- Holds two shearing blades of garden shears together and lets one swing 32°.
- Datum: the outer face of the swinging blade. The blades are 2 mm thick each, so the far face is 4 mm away. Each has a 5.15 mm hole for the bolt.
- On the swinging side a coil spring, 7.3 mm bore and 9.5 mm outside, presses the blades together. It works at 9 mm long and gives about 40 N.
- On the far side goes a standard M5 self-locking nut, up to 6.2 mm high overall.
- The drive also pulls the swinging blade off the other with up to 180 N. It may rise 0.25 mm at most.
- Sideways load: about 900 N.
- The owner readjusts it with a screwdriver and a spanner. Damp, gritty surroundings.
- 100,000 a year.

The spring alone can't hold the blade down against 180 N, so the bolt needs a solid stop as well. I give it a 6.8 mm shoulder inside the spring, 8.8 mm long. With the spring at 9 mm, the shoulder stands 0.2 mm off the blade. That is a quarter turn of the M5 thread's 0.8 mm pitch, so the setting is easy to explain: nut snug, then back a quarter.

Below the shoulder, 3.2 mm of plain 5 mm journal carries the whole swinging blade and the near half of the fixed one, so the moving steel never rubs on thread. At 900 N its shear is 900/19.6 = 46 MPa. The shank is 12 mm long, which leaves 7.8 mm beyond the blades, enough to pass right through the nut.

The 9.5 mm head matches the spring's outside, and a 1.2 mm slot holds the bolt while the nut turns.

I make it from 23MnB4: cold headed, thread rolled, hardened and zinc plated.

The model, in FreeCAD:

```python
"""Pivot bolt. The shoulder's face is z = 0; under it a plain journal carries both blades."""

import FreeCAD as App
import Part
from FreeCAD import Vector

COIL_FITTED = 9
HEAD_D, HEAD_H = 9.5, 3
SLOT_WIDTH, SLOT_DEPTH = 1.2, 1.4  # as on an ISO 1580 M5 pan head
THREAD_D = 5
THREAD_PITCH = 0.8
SHANK_LENGTH = 12
SHOULDER_D, SHOULDER_GAP = 6.8, THREAD_PITCH / 4
SHOULDER_LENGTH = COIL_FITTED - SHOULDER_GAP


def circles(shape, diameter, z):
    return [
        e for e in shape.Edges
        if isinstance(e.Curve, Part.Circle)
        and abs(e.Curve.Radius - diameter / 2) < 1e-4
        and abs(e.Curve.Center.z - z) < 1e-4
    ]


head = Part.makeCylinder(HEAD_D / 2, HEAD_H, Vector(0, 0, SHOULDER_LENGTH))
head = head.makeFillet(1.2, circles(head, HEAD_D, SHOULDER_LENGTH + HEAD_H))
head = head.makeFillet(0.2, circles(head, HEAD_D, SHOULDER_LENGTH))

shank = Part.makeCylinder(THREAD_D / 2, SHANK_LENGTH, Vector(0, 0, -SHANK_LENGTH))
shoulder = Part.makeCylinder(SHOULDER_D / 2, SHOULDER_LENGTH)
bolt = shank.multiFuse([shoulder, head]).removeSplitter()

# the corner between shoulder and head
bolt = bolt.makeFillet(0.1, circles(bolt, SHOULDER_D, SHOULDER_LENGTH))

slot = Part.makeBox(
    HEAD_D + 1, SLOT_WIDTH, SLOT_DEPTH,
    Vector(-(HEAD_D + 1) / 2, -SLOT_WIDTH / 2, SHOULDER_LENGTH + HEAD_H - SLOT_DEPTH),
)

result = bolt.cut(slot)
Part.show(result)
```
